- Lets a hand-turned pinion move the ram of a milling machine through 356 mm.
- Datum: the front end of a groove in the ram's cast-iron underside. The groove is 22 wide, 15 deep and 426 long.
- Pinion: module 2, 18 teeth, 20 degrees, 20 wide. Its axis lies 21 below the underside, so the pitch line is 3 below. Contact moves from 35 to 391 behind the datum.
- The turret below leaves a channel 24 wide and 7 deep under the ram.
- Force: ram and head weigh less than 285 kg, so at a friction of 0.1 they take at most 285 x 9.81 x 0.1 = 280 N. Allow 1,000 N for the overhanging head and a tight gib.
- Some way oil; fine chips get in. It is used only when the machine is set up.
- Yearly need: 300.

Bright square bar, 20 x 20, already has the right width for the pinion and the right height for the groove. It is sawn to 410 mm, and only the teeth and two screw holes are cut. The tips then stand 5 mm below the ram, 2 clear of the channel's floor.

C45 needs no hardening here. A tooth is 4.5 high and 4.9 thick at its root, so 1,000 N at the tip bends it with 1,000 x 4.5 / (20 x 4.9² / 6) = 56 N/mm2, and it is seldom used.

The bar runs about 27 mm past the last contact at each end. That leaves room for one M6 cap screw beyond each end of the pinion's travel, about 10 mm past the last pitch point. The heads are sunk to 3 mm above the pitch line. The pinion's tips reach only 2, so they'd clear the heads in any case.

The part in CadQuery (millimetres):

```python
"""Ram rack. The origin lies on the pitch line, 207 behind the front end of the ram's groove, where the pinion stands as drawn; y points to the rear and z up."""

import math
import cadquery as cq

CLEAR = 6.6
CAP_HEAD = 10

PRESSURE = math.radians(20)

RACK_MODULE = 2
RACK_W = 20
RACK_H = 20
RACK_TEETH = (-31, 33)  # before and behind the pinion
RACK_SCREWS = [(k * math.pi * RACK_MODULE, 0) for k in (RACK_TEETH[0] + 2, RACK_TEETH[1] - 2)]


def rack_gaps(module, first, last):
    """The gaps of a rack as (along, height over the pitch line); there is one at 0."""
    pitch, lean = math.pi * module, math.tan(PRESSURE)
    side = [(pitch / 4 + 0.025 * module + h * lean, h) for h in (module, -1.25 * module)]
    return [(k * pitch + s * u, h) for k in range(first, last + 1) for s, (u, h) in zip((-1, -1, 1, 1), side + side[::-1])]


gaps = rack_gaps(RACK_MODULE, *RACK_TEETH)
start, end, back = gaps[0][0] - 1.5, gaps[-1][0] + 1.5, RACK_H - RACK_MODULE
rack = (
    cq.Workplane("YZ")
    .polyline([(start, -RACK_MODULE), *[(u, -h) for u, h in gaps], (end, -RACK_MODULE), (end, back), (start, back)])
    .close()
    .extrude(RACK_W / 2, both=True)
)

# screw holes, with the heads sunk from the toothed side
underside = cq.Plane(origin=(0, 0, -RACK_MODULE), xDir=(0, 1, 0), normal=(0, 0, -1))
rack = (
    rack.copyWorkplane(cq.Workplane(underside))
    .pushPoints(RACK_SCREWS)
    .cboreHole(CLEAR, CAP_HEAD + 1.5, 9 + RACK_MODULE)
)

result = rack
```
